A parachute canister stands beside the hub of a drone and needs a bracket to carry it.

Datum: the canister's axis and underside; x points to the hub, z up, mm.
- Canister: tube 78 across. Four 2.9 mm tapping screws enter it at ±40 degrees from x, at heights 11 and 33.
- Hub: its flat underside is at z = 59 and begins at x = 44. Two M3 bolts come down at x = 52, y = ±17.
- A dome hangs round the hub, and its skirt ends at z = 58. It crosses the centre line at x = 40 to 41. Keep clear of it.
- A rubber-mounted battery cage has a lug at x = 43.5 and beyond, within 6 of the centre line, up to z = 41. Keep clear of it.
- When the parachute fires, its spring pushes the canister down with 134 N for an instant. At the stroke's end two cords stop the piston, 60 g at about 7 m/s, and jerk the canister up.
- The canister must come off with the bracket on it.
- Outdoors and sun. Quantity: 120 a year.

Recoil decides the shape: 134 N acts 52 mm from the bolts, so the bracket is a short cantilever.

A saddle holds the tube over 104 degrees, wide enough to take the screws at ±40, and from z = 5 to 57. It is 2.5 mm thick, which leaves 2 mm to the cage's lug. An 8 mm flange runs from its top to the bolts, and a raised pad 10 mm wide meets the hub, so that the flange passes 1 mm under the dome's skirt.

Just before the pad the moment is 134 N x 48 mm = 6.4 N m. A 4.5 mm flange alone would see about 39 MPa, close to the strength of printed nylon. Two 3 mm gussets at y = ±9 deepen that section to 11 mm. They carry the bending on into the thin saddle, and pass either side of the lug.

Even with them, 4.5 mm is too weak. Under a steady 134 N the gussets' lower edges would see 33 MPa, and a load that comes suddenly can double this to 66 MPa, where printed PA12 bears about 48. So the flange is 8 mm thick. The doubled load then gives 33 MPa, and the flange still clears the lug by 8 mm.

The cords' jerk bends the bracket the other way. Its force depends on how far they stretch, so a firing has to show that the bracket bears it.

PA12 is tough under a sudden load. Powder printing makes the curved saddle, flange and gussets in one piece, without supports or a mould, which suits 120 a year. The pad's far edge is only 6 mm beyond the bolts, so the doubled recoil pulls each bolt with 268 N x 58 / 6 / 2 = 1.3 kN. A bare nut would press on the nylon with about 88 MPa and sink in, so each nut has a large M3 washer, 9 mm across, which brings this to 24 MPa. The bolts still clamp on nylon, so repeated firing has to be tested. Hub, pad, flange, washer and nut take 14 + 2 + 8 + 0.8 + 4 = 28.8 mm, so the bolts are M3 x 30.

The part in CadQuery (millimetres):

```python
"""Canister bracket. A saddle on the canister and a flange under the hub"""

from math import cos, radians, sin
import cadquery as cq

ARM = 10
ARM_Z = 280
SHEET = 2
HUB_LOW_Z = ARM_Z - ARM / 2 - SHEET
CHUTE_X = -135
CHUTE_Z = ARM_Z - 66
CHUTE_D = 78
CHUTE_SCREW_Z = (11, 33)
CHUTE_SCREW_ANGLE = 40
SADDLE_T, SADDLE_ARC, SADDLE_Z, BRACKET_BOLT = 2.5, 52, (5, 57), (-83, 17)
BRACKET_T = 8


def polar(r, angle):
    return r * cos(radians(angle)), r * sin(radians(angle))


BRACKET_BOLTS = [(BRACKET_BOLT[0], s * BRACKET_BOLT[1]) for s in (-1, 1)]
CHUTE_SCREWS = [(s * CHUTE_SCREW_ANGLE, z) for z in CHUTE_SCREW_Z for s in (-1, 1)]


def radial(r, angle, z):
    return cq.Plane(origin=(*polar(r, angle), z), xDir=(0, 0, 1), normal=(*polar(1, angle), 0))


r, (low, top), plate = CHUTE_D / 2, SADDLE_Z, HUB_LOW_Z - CHUTE_Z
bolts = [(x - CHUTE_X, y) for x, y in BRACKET_BOLTS]

saddle = (
    cq.Workplane("XY", origin=(0, 0, low))
    .lineTo(*polar(r + SADDLE_T, -SADDLE_ARC))
    .threePointArc((r + SADDLE_T, 0), polar(r + SADDLE_T, SADDLE_ARC))
    .close()
    .extrude(top - low)
)
flange = (
    cq.Workplane("XY", origin=(0, 0, top))
    .polyline([(26, -28), (bolts[0][0] + 6, bolts[0][1] - 6), (bolts[1][0] + 6, bolts[1][1] + 6), (26, 28)])
    .close()
    .extrude(-BRACKET_T)
)
pad = (
    cq.Workplane("XY", origin=(0, 0, top))
    .center(bolts[0][0] + 1, 0)
    .rect(10, 2 * bolts[1][1] + 10)
    .extrude(plate - top)
)
bracket = saddle.union(flange).union(pad)

for y in (-9, 9):  # gussets
    gusset = (
        cq.Workplane("XZ", origin=(0, y, 0))
        .polyline([(r - 2, top - 17), (r + SADDLE_T - 1, top - 17), (bolts[0][0] + 5, top - 4), (r - 2, top - 4)])
        .close()
        .extrude(1.5, both=True)
    )
    bracket = bracket.union(gusset)

bracket = bracket.cut(cq.Workplane("XY").circle(r).extrude(plate))

for a, z in CHUTE_SCREWS:
    bracket = bracket.cut(cq.Workplane(radial(r + SADDLE_T, a, z)).circle(1.65).extrude(-5))

# right through pad and flange; a 9 mm washer lies under each nut
bracket = bracket.cut(cq.Workplane("XY", origin=(0, 0, plate)).pushPoints(bolts).circle(1.7).extrude(-12))

result = bracket
```
